This part closes the rear of the flue fan's housing on a pellet stove and carries the fan. Smoke inside reaches about 250 °C and must not leak. One per stove, 3,000 a year.

Positions are (x, z) in mm, from the stove's middle and the floor.

- Housing wall: 2 mm mild steel, ending in a flat rear edge. Its outside follows a 78 mm radius about (-42, 145) and a 46 mm radius about (74, 105), joined by tangents.
- Fan: 1.6 kg, centred on (-42, 145), with a 120 mm impeller that must pass through. Its round mounting plate is 152 mm across, on a gasket of 124 mm bore. Three 4.5 mm holes lie on a 69 mm radius at 90°, 210° and 330°.
- Flue spigot: steel tube, 80 mm outside, centred on (74, 105).
- Temperature probe: M4 thread, at (58, 163).

The fan is taken off from behind for service.

Everything fastens from behind, and nobody can reach a nut inside the closed housing. So the plate itself carries the threads. It is 4 mm S235, which gives an M4 thread 4 / 0.7 = 5.7 turns. Four holes are tapped: three for the fan and one for the probe.

The outline follows the housing wall 3 mm further out. That ledge takes an outside fillet weld all round.

The fan opening is 124 mm, which passes the 120 mm impeller with 2 mm to spare and matches the gasket's bore. The spigot hole is 80.3 mm, so the tube slips in for welding. Between the two openings 20.6 mm of plate remain.

The part is flat, so it is laser cut and tapped with no forming. It is welded to the housing and painted with it in heat-resistant paint.

CAD program (FreeCAD, mm):

```python
"""Scroll cover."""

from math import acos, atan2, cos, hypot, pi, radians, sin

import FreeCAD as App
import Part
from FreeCAD import Vector

FAN_AT, FLUE_AT, SCROLL_R, SCROLL_Y = (-42, 145), (74, 105), (78, 46), 290
FLUE_D = 80
FAN_HOLE = 124
FAN_BOLT_R = 69
COVER_T = 4
PROBE_AT = (58, 163)


def polar(centre, r, angle):
    """The point at radius r and angle (in radians) round a centre."""
    return (centre[0] + r * cos(angle), centre[1] + r * sin(angle))


FAN_BOLTS = [polar(FAN_AT, FAN_BOLT_R, radians(a)) for a in (90, 210, 330)]


def front(point, y):
    """The point on the upright plane at depth y, with x across and z up."""
    return Vector(point[0], y, point[1])


def scroll_outline(y, by=0):
    """Draws the fan's housing round the impeller and the spigot."""
    dx, dy = FLUE_AT[0] - FAN_AT[0], FLUE_AT[1] - FAN_AT[1]
    along = atan2(dy, dx)
    turn = acos((SCROLL_R[0] - SCROLL_R[1]) / hypot(dx, dy))
    a, b = along + turn, along - turn
    r, s = SCROLL_R[0] + by, SCROLL_R[1] + by
    fan_a = front(polar(FAN_AT, r, a), y)
    fan_mid = front(polar(FAN_AT, r, along + pi), y)
    fan_b = front(polar(FAN_AT, r, b), y)
    flue_b = front(polar(FLUE_AT, s, b), y)
    flue_mid = front(polar(FLUE_AT, s, along), y)
    flue_a = front(polar(FLUE_AT, s, a), y)
    return Part.Wire([
        Part.Arc(fan_a, fan_mid, fan_b).toShape(),
        Part.LineSegment(fan_b, flue_b).toShape(),
        Part.Arc(flue_b, flue_mid, flue_a).toShape(),
        Part.LineSegment(flue_a, fan_a).toShape(),
    ])


holes = [(FAN_AT, FAN_HOLE / 2), (FLUE_AT, (FLUE_D + 0.3) / 2)]
holes += [(p, 4 / 2) for p in (PROBE_AT, *FAN_BOLTS)]  # M4

cover = Part.Face(scroll_outline(SCROLL_Y, 3)).extrude(Vector(0, COVER_T, 0))
cover = cover.cut([
    Part.makeCylinder(r, COVER_T + 2, front(p, SCROLL_Y - 1), Vector(0, 1, 0))
    for p, r in holes
])

result = cover
Part.show(result)
```
